- Forms the right-hand pivot of a robot's knee; a geared drive on the left side carries the other end.
- Datum: the outer face of the shank's right plate, measured outward along the knee axis. That plate is 10 mm thick, with a 60 mm hole on the axis and four tapped M6 holes round it on an 80 mm circle.
- The thigh's plate turns beside it. Its inner face lies at 15 mm and holds a ball bearing 40 × 52 × 7, whose near side is at 15.5 mm. The bearing's outer ring slides in its seat.
- A cover round the pivot leaves a 119 mm opening.
- The leg's cables pass along the axis and need 25 mm clear.
- Radial load at the bearing: 1,200 N. Swing: 151°.
- 50 a year, used indoors.

Everything here is round and on one axis, so I turn it from 7075-T6, then drill the screw holes in a jig.

A spigot 59.98 mm across and 3 mm long centres it in the shank plate's 60 mm hole. The flange is 110 mm across and 13 mm thick, which leaves 2 mm to the turning thigh plate. Four countersunk M6 on an 80 mm circle hold it, with no head standing out into that gap.

The bearing's inner ring is pressed onto a 40.02 mm journal and stops on a 43 mm shoulder at 15.5 mm, which touches only that ring. Just behind, a 51 mm collar stands 0.4 mm short of the bearing and covers its side.

The 30 mm bore passes the cables. It leaves a 5 mm wall under the journal, where 1,200 N at 3.5 mm is 4.2 N m, or about 1 MPa. Stiffness and the bearing's size govern here, not strength.

The part in CadQuery (millimetres):

```python
"""Knee trunnion. From the shank's right face outward; a collar covers the bearing's side."""

import cadquery as cq

SHANK_HALF = 70
DRIVE_D = 110  # outside
SEAT = 0.01  # the journal is twice this over the bearing's bore
THIGH_IN = 85
KNEE_BOLTS = (80, 4, 45)  # circle, count, start
TRUNNION_FLANGE = 13
CLEAR = {6: 6.6}

bore, outside, width = 40, 52, 7  # 6808
shoulder = THIGH_IN + 0.5 - SHANK_HALF
end = shoulder + width - 0.3
edge = 0.3  # chamfer of the outer corners

spigot_r = 59.98 / 2
flange_r = DRIVE_D / 2
collar_r = (outside - 1) / 2
shoulder_r = (bore + 3) / 2
journal_r = bore / 2 + SEAT
bore_r = 30 / 2

section = [
    (bore_r + edge, -3),
    (spigot_r - edge, -3),
    (spigot_r, -3 + edge),
    (spigot_r, 0),
    (flange_r - edge, 0),
    (flange_r, edge),
    (flange_r, TRUNNION_FLANGE - edge),
    (flange_r - edge, TRUNNION_FLANGE),
    (collar_r, TRUNNION_FLANGE),
    (collar_r, shoulder - 0.4 - edge),
    (collar_r - edge, shoulder - 0.4),
    (shoulder_r, shoulder - 0.4),
    (shoulder_r, shoulder),
    (journal_r, shoulder),
    (journal_r, end - edge),
    (journal_r - edge, end),
    (bore_r + edge, end),
    (bore_r, end - edge),
    (bore_r, -3 + edge),
]

circle, count, start = KNEE_BOLTS
trunnion = (
    cq.Workplane("XZ")
    .polyline(section)
    .close()
    .revolve(360, (0, 0), (0, 1))
    .copyWorkplane(cq.Workplane("XY", origin=(0, 0, TRUNNION_FLANGE)))
    .polarArray(circle / 2, start, 360, count)
    .cskHole(CLEAR[6], 2 * 1.12 * 6, 90)
)

result = trunnion
```
